Between a plate at 100 °C and a plastic housing that must stay cooler, this part lines the bay of a tube heater and carries the plate. Take the centre of the plate's top as datum, z up: a block 71 × 47 mm lifts out through the bay, and a 2 mm silicone gasket on the plate needs a 20% squeeze. M3 × 25 screws come from above into the plate at (±44.5, ±14), where the gasket has 6.2 mm holes. The housing's bosses end at z = 17.5 at (±20, ±34) and take 2.9 × 9.5 screws from below; a 3 mm foam seal under its deck, at z = 25, should be squeezed by a third. Leaning on the block pulls the plate down with 100 N; spills must stay inside; 5,000 a year.

PPS-GF40 stays stiff at 100 °C, insulates far better than metal and can be injection moulded with its fixings, so one piece does the lining and the carrying.

The bay is 72 × 48 mm at the plate and flares 4° a side, which frees the block after the first millimetres and releases the core. The outside follows it up to the ears, and the walls are 2.2 to 3 mm thick. The wall stops 1.6 mm above the plate, while four 6 mm standoffs touch it: they fix the gasket's squeeze however hard the screws are driven. Webs 1.8 mm thick tie the standoffs to the wall.

Ears 8 mm wide and 2.5 thick meet the housing's bosses. Each carries 25 N on a 6 mm lever, about 18 MPa. The top ends at z = 23 and leaves the foam 2 mm.

The part in build123d (millimetres):

```python
"""Collar. Lines the bay and carries the plate; z = 0 is the plate's top."""

from build123d import *

def four(x, y, middle=0):
    return [(i * x, middle + j * y) for j in (-1, 1) for i in (-1, 1)]


WALL = 2.5
ROOT_R = 0.8  # where the tops of the ears meet the wall
DRAFT = 1
DECK_Z = 65.5
BOSS_D = 6
SCREW_HOLE = 3.4
BLOCK_L = 71
BLOCK_W = 47
BLOCK_Z = 38
BAY_L, BAY_W, BAY_R, BAY_FLARE = BLOCK_L + 1, BLOCK_W + 1, 1.5, 4
COLLAR_L, COLLAR_W, COLLAR_R = 80, 56, 5.5
SEAL_GAP = 2
EAR_Z, EAR_W, WEB_T = 53, 8, 1.8
COLLAR_SCREWS, PLATE_SCREWS = four(20, 34), four(44.5, 14)
GASKET_T = 2
GASKET_GAP = 1.6

ear, top = EAR_Z - BLOCK_Z, DECK_Z - WALL - SEAL_GAP - BLOCK_Z
with BuildPart() as collar:
    for end, taper in ((GASKET_GAP, BAY_FLARE), (top, DRAFT)):
        with BuildSketch(Plane.XY.offset(ear)):
            RectangleRounded(COLLAR_L, COLLAR_W, COLLAR_R)
        extrude(amount=end - ear, taper=taper)
    with BuildSketch(Plane.XY.offset(ear)):  # ears
        for x, y in COLLAR_SCREWS[2:]:
            SlotCenterPoint((x, 0), (x, y), EAR_W)
        for x, y in PLATE_SCREWS[1::2]:
            SlotCenterPoint((0, y), (x, y), EAR_W)
    extrude(amount=WALL, taper=DRAFT)
    fillet(collar.edges(Select.NEW).filter_by_position(Axis.Z, ear + WALL - 0.1, top), ROOT_R)
    with BuildSketch(), Locations(*PLATE_SCREWS):  # standoffs, which set the gasket's squeeze
        Circle(BOSS_D / 2)
    extrude(amount=ear, taper=-DRAFT)
    with BuildSketch(Plane.XY.offset(ear)):  # webs, which carry that squeeze from the standoffs to the wall
        for x, y in PLATE_SCREWS[1::2]:
            SlotCenterPoint((0, y), (x, y), WEB_T)
    extrude(amount=GASKET_T + 1 - ear, taper=DRAFT)
    with BuildSketch():
        RectangleRounded(BAY_L, BAY_W, BAY_R)
    extrude(amount=top, taper=-BAY_FLARE, mode=Mode.SUBTRACT)
    with BuildSketch(), Locations(*PLATE_SCREWS):  # the screws pass through and take their thread in the plate
        Circle(SCREW_HOLE / 2 - 0.1)
    extrude(amount=ear + WALL, taper=-DRAFT / 2, mode=Mode.SUBTRACT)
    with Locations(*COLLAR_SCREWS):
        Hole(SCREW_HOLE / 2)

result = collar.part
```
